The neck of a robot's welding torch carries current, gas and wire from a clamp to the nozzle. Measure from its upper end.

- The clamp has an 18 mm bore and takes in the first 32 mm. An O-ring seals 12 mm down; the slit part squeezes from 17 mm down.
- A 4 mm pin in the clamp, 3 mm down, must fix the neck's direction. It stands on the side opposite to where the nozzle points.
- The lower axis leaves at 45° and crosses the upper one 84 mm down. The neck ends 134 mm past that point.
- There a brass gas diffuser screws in, M12×1, 10 mm long. Its 16.5 mm collar tightens on the end face and passes the current.
- Inside runs a 4 mm wire liner, with gas around it.
- 300 A, near the arc; 200 a year.

Current and heat both ask for copper, and the clamp asks for 18 mm outside. I choose thick tube with a 3.5 mm wall. Its 11 mm bore is already the tapping size for M12×1, and 3 mm of copper stays around the thread. That is the thinnest section on the current's way, 141 mm², and 300 A makes 2.1 A/mm² there. Over the neck's 215 mm the current itself heats it by only about 2 W; the arc's heat has to be tested.

The tube is bent once, by 45° on a 60 mm radius, so the wire runs round without a kink. The liner leaves 82 mm² for gas.

A slot, 6 mm deep, at the upper end slips over the pin, so that a new neck points where the old one did. At 4 mm it would be no wider than the pin, and plating narrows it further, so it would stick. I draw it 4.035 mm wide: it is milled wider by twice the plating's thickness, and measures 4.02 to 4.05 mm after plating. Play of 0.05 mm lets the neck's lower end swing about 0.3 mm to either side. The slot passes through the O-ring too, and at the full diameter its sharp edges can cut the ring and let gas out. So the first 7 mm are turned down to 17 mm: the ring stands about 0.3 mm into the clamp's bore, and the slot's edges pass 0.2 mm clear of it. Below the slot, a 0.5 mm chamfer leads into the ring; another, on the upper end's outer edge, leads into the clamp. Nickel plating keeps the contact faces from tarnishing. It also thickens the outside, and a tube of 18 mm could then stick in the clamp's bore. So the rest of the first 32 mm is turned too, to measure 17.95 to 17.98 mm across after plating.

CAD program (OpenSCAD, mm):

```openscad
// Torch neck. Its upper end lies at x = 131, z = -274, with z up; the nozzle points down and toward -x.

$fn = 96;
eps = 0.01;

TORCH_X = 131;
TUBE_D = 18;
TUBE_WALL = 3.5;
TUBE_TOP = -274;
TUBE_CORNER = -358;
TUBE_BEND = 45;
TUBE_R = 60;
TUBE_END = 134;
INDEX_PIN = [4, 16];
INDEX_Z = -277;
SLOT_W = INDEX_PIN[0] + 0.035;  // 4.02 to 4.05 after plating
TIP = [17, 7];  // diameter, length; carries the slot through the O-ring, clear of it
TIP_CHAMFER = 0.5;
CLAMPED = [17.965, 32];  // 17.95 to 17.98 after plating
TURNED_OFF = [
    [TIP[0] - 2 * (TIP_CHAMFER + 1), -1],
    [TIP[0], TIP_CHAMFER],
    TIP,
    [CLAMPED[0], TIP[1] + (CLAMPED[0] - TIP[0]) / 2],
    CLAMPED,
    [TUBE_D + 2, CLAMPED[1]],
    [TUBE_D + 2, -1]
];  // diameter, depth below the upper end
NECK_THREAD = [12, 1, 12];

// From the corner of the tube's centre line to either end of the bend
BEND_TANGENT = TUBE_R * tan(TUBE_BEND / 2);

// Origin at the corner, with the nozzle pointing along -z
module along_nozzle() {
    translate([TORCH_X, 0, TUBE_CORNER])
        rotate([0, TUBE_BEND, 0])
            children();
}

// A solid rod along the neck, longer by extra at both ends
module swan_neck(d, extra = 0) {
    bend_z = TUBE_CORNER + BEND_TANGENT;

    translate([TORCH_X, 0, bend_z - eps])
        cylinder(d = d, h = TUBE_TOP + extra - bend_z + eps);

    translate([TORCH_X - TUBE_R, 0, bend_z])
        rotate([-90, 0, 0])
            rotate_extrude(angle = TUBE_BEND, $fn = 360)
                translate([TUBE_R, 0])
                    circle(d = d, $fn = 96);

    along_nozzle()
        translate([0, 0, -TUBE_END - extra])
            cylinder(d = d, h = TUBE_END + extra - BEND_TANGENT + eps);
}

module turned_off() {
    translate([TORCH_X, 0, TUBE_TOP])
        rotate_extrude()
            polygon([for (p = TURNED_OFF) [p[0] / 2, -p[1]]]);
}

module neck_slot() {
    translate([TORCH_X, -SLOT_W / 2, INDEX_Z - 3])
        cube([TUBE_D, SLOT_W, 8]);
}

module thread_bore() {
    along_nozzle()
        translate([0, 0, -TUBE_END - eps])
            cylinder(d = NECK_THREAD[0], h = NECK_THREAD[2] + 3 + eps);
}

difference() {
    swan_neck(TUBE_D);
    swan_neck(TUBE_D - 2 * TUBE_WALL, extra = 1);
    turned_off();
    neck_slot();
    thread_bore();
}
```
